Round the chamber of a refrigerated centrifuge, a deck closes the frame from y −282 to 288 and carries the rubber gasket, which seats 242 to 255 mm from the rotor's axis and passes on about 130 N when the lid is pressed shut. In mm from that axis (x right, y back) and the bench (z), it lies on M3-threaded tabs at (±210, −262) and (±210, 268) and on a ring of 266 mm inner radius, all at z 308.5, but mustn't touch the cold bowl's rim at 304.5. It meets a left cover ending at z 294.5 on x −277, 31 × 3 mm ears at x ±252.5 on its front edge, and the cooling bay's roof, whose edge is at x 284.5, underside z 323; a gas-spring joint 26 mm wide sweeps y 194 to 250 at x −249, an M4 self-clinching earth stud, pressed into a 4 mm hole at (−135, 262), points down for the deck's earth wire, spills are wiped with ethanol, and 3,000 are needed yearly.

Little force reaches this part, so 1.5 mm DC01 sheet is enough; it is laser cut, folded and powder coated against spills. Its 494 mm hole overhangs the supporting ring by 19 mm. The lid's 130 N spread round that edge is 0.084 N/mm, which bends the sheet with 6 × 0.084 × 19 / 1.5² ≈ 4 MPa. The gasket covers the cut edge, and the sheet stays 4 mm above the cold bowl.

Two folds deal with the sides. The left edge turns down to z 295, half a millimetre above the left cover. The right edge turns up 13 mm, where it supports the bay's roof and stops a spill from running in to the compressor.

A 32 × 70 mm slot lets the gas spring swing. Notches 34 mm wide clear the ears by 1.5 mm a side. Plain 4 mm holes take the M3 screws with room for the frame's welding errors.

The part in OpenSCAD (millimetres):

```openscad
// Deck.

$fn = 96;

LEFT = -277;
FRONT = -282;
REAR = 288;
DECK_T = 1.5;
DECK = 310;
WALL_TOP = DECK - DECK_T;
FLANGE_HOLE = 20;
TAB_X = 210;
FLANGE_YS = [FRONT + FLANGE_HOLE, REAR - FLANGE_HOLE];
DECK_SCREWS = [for (s = [-1, 1], y = FLANGE_YS) [s * TAB_X, y]];
BOWL_R = 242;
SEAM = 295;
WALL = 3;
BAY_LEFT = 284.5;
BAY_TOP = 326;
STRUT_HEAD_X = -250;
DECK_STUD = [-135, 262];  // earth stud
eps = 0.1;

function arc(centre, r, from, to, steps = 24) =
    [for (i = [0 : steps]) let (a = from + (to - from) * i / steps)
        centre + r * [cos(a), sin(a)]];

// The section of the sheet in x and z; inner bend radius DECK_T.
module folded() {
    right = BAY_LEFT + 2;
    top = BAY_TOP - WALL;
    left_bend = [LEFT + DECK_T, WALL_TOP - DECK_T];
    right_bend = [right - 2 * DECK_T, WALL_TOP + 2 * DECK_T];
    polygon(concat(
        [[LEFT, SEAM]],
        arc(left_bend, DECK_T, 180, 90),
        arc(right_bend, 2 * DECK_T, 270, 360),
        [[right, top], [right - DECK_T, top]],
        arc(right_bend, DECK_T, 360, 270),
        arc(left_bend, 2 * DECK_T, 90, 180),
        [[LEFT - DECK_T, SEAM]]
    ));
}

module oblong(x0, y0, x1, y1, radius) {
    translate([x0 + radius, y0 + radius])
        offset(r = radius)
            square([x1 - x0 - 2 * radius, y1 - y0 - 2 * radius]);
}

module openings() {
    for (s = [-1, 1])
        translate([s * 252.5 - 17, FRONT - eps])
            square([34, 6 + eps]);
    circle(d = 2 * BOWL_R + 10, $fn = 384);
    oblong(STRUT_HEAD_X - 16, 186, STRUT_HEAD_X + 16, 256, 10);
    for (p = concat(DECK_SCREWS, [DECK_STUD]))
        translate(p)
            circle(d = 4);
}

difference() {
    translate([0, REAR, 0])
        rotate([90, 0, 0])
            linear_extrude(REAR - FRONT)
                folded();
    translate([0, 0, WALL_TOP - eps])
        linear_extrude(DECK_T + 2 * eps)
            openings();
}
```
